Four bar lights form a square round a camera's view, and slide up and down a column behind them. This arm joins the two. Datum: the middle of the rear bar's back; x across, y toward the column, z up.
- The bar has M4 threads, 8 mm deep, at x = 0 and 24.
- The lights weigh 0.65 kg, with their centre 95 mm in front of the datum.
- The column is 40 mm square, its axis at y = 52. The slot in its left face (x = -20) holds a sliding nut with two M6 threads, at z = -12 and 28.
- The camera's own arm, 40 mm wide, comes down in front of the column. Keep x = -20 to 20 free above z = 30.
- Adjusted by hand for each part type.
- Five a year.

The camera's arm owns the space in front of the column, so this one goes round the side. It is an L in 5 mm aluminium 5052-H32, laser-cut, bent once with an 8 mm inner radius and anodised.

The short leg lies along the bar's back and is 50 mm high, so it stops at z = 25, under the camera's arm. It has two 4.5 mm holes for the M4 screws. The long leg runs back against the column's left face, outside x = -20. There it rises to z = 41, 13 mm above the upper of two 6.6 mm holes.

The lights hang 147 mm in front of the column's axis: 6.4 N x 0.147 m = 0.94 N m. The two M6 screws, 40 mm apart, take that as 24 N each. The plate stands on edge to it, so it hardly bends.

The part in build123d (millimetres):

```python
"""Light arm. The origin is the middle of the rear bar light's back."""

from build123d import *

UP = (0, 0, 1)
DOWN = (0, 0, -1)
LEFT = (-1, 0, 0)
RIGHT = (1, 0, 0)
FRONT = (0, -1, 0)
CLEAR = {4: 4.5, 5: 5.5, 6: 6.6, 8: 9}  # ISO 273 clearance holes
PROFILE = 40
SLIDER = 40
LANE_Y = 295
COLUMN_Y = 442
BAR_L = 150
BAR_W = 20
BAR_BACK_HOLES = (0, 24)
SQUARE = (BAR_L + BAR_W) / 2
LIGHT_ARM_T = 5
LIGHT_ARM_H = 50
LIGHT_NUTS = (-12, SLIDER - 12)


def at(x, y, z, up=UP, along=None):
    """A place whose z axis points to up; on an upright face its y axis is plumb."""
    return Plane((x, y, z), along or (RIGHT if up in (UP, DOWN) else Vector(UP).cross(Vector(up))), up).location


def drill(places, d, depth=None):
    with Locations(*places):
        Hole(d / 2, depth)


def outline(points, r=0):
    with BuildSketch() as sketch:
        with BuildLine():
            FilletPolyline(*points, radius=r, close=True) if r else Polyline(*points, close=True)
        make_face()
    return sketch.sketch


def folded(points, t, r):
    """The section of a folded sheet: one face runs through the points, the metal lies to its left."""
    path = [Vector(p) for p in points]
    lefts = [Vector(UP).cross(b - a).normalized() for a, b in zip(path, path[1:])]
    back = [p + (m + n) * (t / (1 + m.dot(n))) for p, m, n in zip(path, lefts[:1] + lefts, lefts + lefts[-1:])]
    with BuildSketch() as sketch:
        add(outline(path + back[::-1]))
        for p, q, m, n in zip(path[1:], back[1:], lefts, lefts[1:]):
            inner, outer = (q, p) if m.cross(n).Z > 0 else (p, q)
            fillet(sketch.vertices().sort_by_distance(inner)[0], r)
            fillet(sketch.vertices().sort_by_distance(outer)[0], r + t)
    return sketch.sketch


def pad(sketch, z, plane=Plane.XY, mode=Mode.ADD):
    """Extrudes a sketch between two heights over a plane, or to one centred width."""
    z0, z1 = z if isinstance(z, tuple) else (-z / 2, z / 2)
    extrude(plane.offset(z0) * sketch, z1 - z0, dir=plane.z_dir, mode=mode)


face, column = -PROFILE / 2 - LIGHT_ARM_T, COLUMN_Y - LANE_Y - SQUARE - BAR_W / 2
h, high = LIGHT_ARM_H / 2, LIGHT_NUTS[1] + 13
with BuildPart() as piece:
    pad(folded([(face, 25), (face, 0), (BAR_BACK_HOLES[1] + 10, 0)], LIGHT_ARM_T, 8), LIGHT_ARM_H)
    pad(outline([(20, -h), (column + 28, -h), (column + 28, high), (column - 12, high), (20, h)]),
        (face, face + LIGHT_ARM_T), Plane.YZ)
    drill([at(face, column, z, LEFT) for z in LIGHT_NUTS], CLEAR[6], LIGHT_ARM_T)
    drill([at(x, 0, 0, FRONT) for x in BAR_BACK_HOLES], CLEAR[4], LIGHT_ARM_T)

result = piece.part
```
